Eighteen arc magnets of a six-pole motor need a magnetic path behind them and a firm seat on the shaft, which is ground to 18.04 h5. Measured from the face of the ring that stands ahead of this part, the magnets run from 1.5 to 70.5 mm in three rows; each spans 48 degrees, has an inner radius of 17.6 mm and is glued on, and the gap outside them works at 0.8 T over a mean radius of 20.75 mm. The floor of a plastic cage follows at 70.5 mm, torque reaches 1.8 N m at up to 3,000 rpm, and 1,000 rotors are built a year.

The field turns with the rotor, so this iron sees almost steady flux and needn't be laminated. A plain ring of free-cutting low-carbon steel, turned from bar, is enough.

The outside is 35.1 mm, which leaves 0.05 mm for glue under the magnets. The bore is 18 mm and is shrunk onto the 18.04 mm seat, so no key cuts into the flux path. That leaves a wall of 8.55 mm. Half a pole brings 0.8 T × 8.7 mm of flux, so the wall works at about 0.8 T, far from saturation.

The ring is 70.5 mm long. It starts against the front ring and ends level with the last magnets, where the cage's floor can lie on it. All four edges have 0.5 mm chamfers, which lead it onto the shaft and help the cage over it.

The model, in OpenSCAD:

```openscad
// Rotor core.

$fn = 96;

LEAD = 0.5;  // lead-in chamfers
ROWS = 3;
MAGNET_L = 23;
CAGE_END = 1.5;
CORE_D = 35.1;
CORE_BORE = 18;
CORE_L = ROWS * MAGNET_L + CAGE_END;

// A turned piece; points are (diameter, z).
module turned(points) {
    rotate_extrude()
        polygon([for (p = points) [p[0] / 2, p[1]]]);
}

// Plain ring with its four edges broken.
module ring(outer, bore, length, edge) {
    turned([
        [bore, edge], [bore + 2 * edge, 0],
        [outer - 2 * edge, 0], [outer, edge],
        [outer, length - edge], [outer - 2 * edge, length],
        [bore + 2 * edge, length], [bore, length - edge]
    ]);
}

ring(CORE_D, CORE_BORE, CORE_L, LEAD);
```
